A towed track trolley carries loose kit on its deck, held down by one ratchet strap across the vehicle. We need the anchor for the strap at each side. It stands on the top of a painted steel frame tube, 60 x 60 x 2.5 mm, 18 mm inboard of the tube's centreline. The 3 mm deck lies on that tube and has a window there, 108 mm along the track and 22 mm across. The webbing is 45 mm wide, is threaded through the anchor and must lie flat. It pulls with up to 2 kN, leaning 33° from upright toward the middle of the trolley. Rain and road dirt reach it, and four are needed a year.

The strap needs a smooth bar to lie on and two feet on the tube. I bend a staple from 12 mm round S355 bar: no sharp edge touches the webbing, and at four a year a simple bending form is enough. It is welded to the frame and painted with it.

The flat between the bends is 46 mm, so 45 mm webbing lies without folding. With bends of 20 mm to the bar's centre, the staple is 98 mm long and passes the 108 mm window. The crown's centre is 40 mm above the tube, which leaves 31 mm between deck and bar for threading the strap.

The leaning pull sets the bar size. Its sideways part, 2 kN x sin 33° = 1.1 kN, acts 40 mm up on two legs: 44 N m over 2 x 170 mm³ is about 130 MPa, well under the yield of 355 MPa.

CAD program (FreeCAD, mm):

```python
"""Lashing eye."""

import FreeCAD as App
import Part
from FreeCAD import Vector

BALLAST_STRAP_W = 45
EYE_ROD = 12
EYE_BEND_R = 20
EYE_LEG = 20
LASHING_FLAT = BALLAST_STRAP_W + 1
flat = LASHING_FLAT

half = flat / 2 + EYE_BEND_R
piece = Part.makeCylinder(
    EYE_ROD / 2, flat, Vector(-flat / 2, 0, EYE_LEG + EYE_BEND_R), Vector(1, 0, 0)
)
rods = []
for way in (-1, 1):
    rods.append(Part.makeCylinder(EYE_ROD / 2, EYE_LEG, Vector(way * half, 0, 0)))
    section = Part.Face(Part.Wire(Part.makeCircle(EYE_ROD / 2, Vector(way * half, 0, EYE_LEG))))
    rods.append(section.revolve(Vector(way * flat / 2, 0, EYE_LEG), Vector(0, -way, 0), 90))

result = piece.multiFuse(rods).removeSplitter()
Part.show(result)
```
